Two of these arms, one on each side, drive every finger of a three-finger gripper; 360 are needed a year. Each turns by 66° about the finger's base pin, the datum, on a pressed-in bronze bush 6.5 mm outside. A drive link acts 22.5 mm from it, through a 4.99 mm stud fixed firmly in the arm. On the same line, 33 mm from the datum, a 4.99 mm cross pin leads to the next link and must push in by hand. At worst the drive link pushes with 140 N and the cross pin resists with 96 N. The arm works in a gap of 4 mm between a finger plate and the drive link, and a bush flange of 0.95 mm needs room on each side of it. The gripper should be light.

A gap of 4 mm less two flanges leaves 2.1 mm, so the arm is a flat plate 2 mm thick. All three holes lie on one line, and a straight bar with round ends, 10 mm wide, joins them.

- Bending peaks at the stud's hole: 96 N × 10.5 mm = 1008 N mm. With the hole taken out, the section modulus is 29 mm³, which gives 34 MPa.
- The width leaves 1.75 mm round the bush's seat, enough to hold its press fit.
- The stud's hole is reamed to 4.97 mm for a press fit, and the cross pin's to 5.00 mm for the hand.

In 7075 the thin walls round the pressed parts have strength to spare. The outline is cut by laser. A laser edge isn't good enough for the fits, so the holes are drilled and reamed in a jig, which also keeps their spacing alike in both arms of a pair.

CAD program (build123d, mm):

```python
"""Lever."""

import math
from build123d import *

EDGE = 0.3
PRESS = 0.02
BASE_JOINT = (0, 0)
DRIVE_PIN, LEVER_PIN = (0, -22.5), (0, -33)
PLATE_T = 2
LEVER_W = 10
PIN_D = 5
BUSH_OD = 6.5


def heading(a, b):
    return math.degrees(math.atan2(b[1] - a[1], b[0] - a[0]))


PIN_SIZE = PIN_D - 0.01
PIN_PRESS = PIN_SIZE - PRESS
LOW, HIGH = (Align.CENTER, Align.CENTER, Align.MIN), (Align.CENTER, Align.CENTER, Align.MAX)


def bars(points, width, bosses=()):
    """Round-ended bars from point to point, with bosses (centre, radius)."""
    with BuildSketch(mode=Mode.PRIVATE) as sketch:
        for a, b in zip(points, points[1:]):
            with Locations(((a[0] + b[0]) / 2, (a[1] + b[1]) / 2)):
                SlotCenterToCenter(math.dist(a, b), width, rotation=heading(a, b))
        for centre, radius in bosses:
            with Locations(centre):
                Circle(radius)
    return sketch.sketch


def holes(points, d, z=None, depth=None, up=False):
    """Holes along z: through, or from the face at z down (or up) to a depth."""
    with Locations(*[(x, y, z or 0) for x, y in points]):
        Cylinder(d / 2, depth or 500, align=(LOW if up else HIGH) if depth else Align.CENTER, mode=Mode.SUBTRACT)


def lead_in(at, way, d, size=EDGE):
    with Locations(Plane(at, z_dir=way)):
        Cone(d / 2 + size, d / 2, size, align=LOW, mode=Mode.SUBTRACT)


def seats(points, d, z0, z1):
    """Holes through a plate, with a lead-in at each face."""
    holes(points, d)
    for x, y in points:
        lead_in((x, y, z0), (0, 0, 1), d)
        lead_in((x, y, z1), (0, 0, -1), d)


with BuildPart() as lever:
    extrude(bars([BASE_JOINT, LEVER_PIN], LEVER_W), PLATE_T)
    seats([BASE_JOINT], BUSH_OD, 0, PLATE_T)
    holes([DRIVE_PIN], PIN_PRESS)
    holes([LEVER_PIN], PIN_D)

result = lever.part
```
